The side cover of a sports machine carries a round badge. We need the bright frame that holds its tinted lens and hides the edge of the hole behind.

- Cover: a 43 mm hole through a 3 mm wall, in the middle of a flat round land 53 mm across.
- Lens: a flat disc, 38 mm across and 2 mm thick, put in from the front and bonded. Its face must lie below the frame's so that it isn't scuffed.
- All sizes are concentric with the hole.
- The frame is bonded to the cover and carries no load beyond a wiping hand.
- It should look like polished metal, indoors.
- Quantity: 2,000 a year.

A polished metal look without load points to plated plastic. ABS takes chrome well, and the shape opens straight out of a two-part mould.

The ring is a stepped section. A spigot 42.7 mm across enters the 43 mm hole by 2 mm and centres the ring. A 52 mm flange covers the hole's edge and stays just inside the 53 mm land. It stands 3 mm proud, and its outer edge is rounded by 1.2 mm.

The lens drops into a seat 38.3 mm across and 2.5 mm deep, so its face lies 0.5 mm below the rim. Under it, a ledge 2.15 mm wide takes the adhesive. The middle stays open at 34 mm, which saves plastic and keeps the section near 2.5 mm under the lens.

Both fits have 0.3 mm of play across before plating. The chrome, with the copper and nickel under it, adds some 0.025 mm to each surface, so 0.25 mm is left at the hole and round the lens. Mouldings of this size vary by about 0.1 mm either way. If the ring and the part it meets are both that far off in the wrong direction, 0.05 mm still remains. With only 0.1 mm of play, plating would leave 0.05 mm, less than the scatter of the ring alone, and ring or lens might not go in.

The part in FreeCAD (millimetres):

```python
"""Badge ring."""

import math
import FreeCAD as App
import Part
from FreeCAD import Vector

BADGE_R = 26
BADGE_HOLE_R = 21.5
LENS_R = 19
LENS_T = 2
PLAY = 0.15  # all round, at the hole and the lens; plating takes 0.025 of it

# The rounded outer corner at the top
r = 1.2
rim = Vector(BADGE_R - 0.02, 0, 1)
corner = Vector(BADGE_R - 1.2, 0, 3)
a = (rim - corner).normalize()
b = Vector(-1, 0, 0)
half = a.getAngle(b) / 2
arc_start = corner + a * (r / math.tan(half))
arc_middle = corner + (a + b).normalize() * (r / math.sin(half) - r)
arc_end = corner + b * (r / math.tan(half))
arc = Part.Arc(arc_start, arc_middle, arc_end).toShape()

# The rest of the profile, in the XZ plane
lines = Part.makePolygon([
    arc_end,
    Vector(LENS_R + PLAY, 0, 3),
    Vector(LENS_R + PLAY, 0, 3 - LENS_T - 0.5),
    Vector(LENS_R - 2, 0, 3 - LENS_T - 0.5),
    Vector(LENS_R - 2, 0, -2),
    Vector(BADGE_HOLE_R - PLAY, 0, -2),
    Vector(BADGE_HOLE_R - PLAY, 0, 0),
    Vector(BADGE_R, 0, 0),
    rim,
    arc_start,
])

profile = Part.Face(Part.Wire(lines.Edges + [arc]))
ring = profile.revolve(Vector(0, 0, 0), Vector(0, 0, 1), 360)

result = ring
Part.show(result)
```
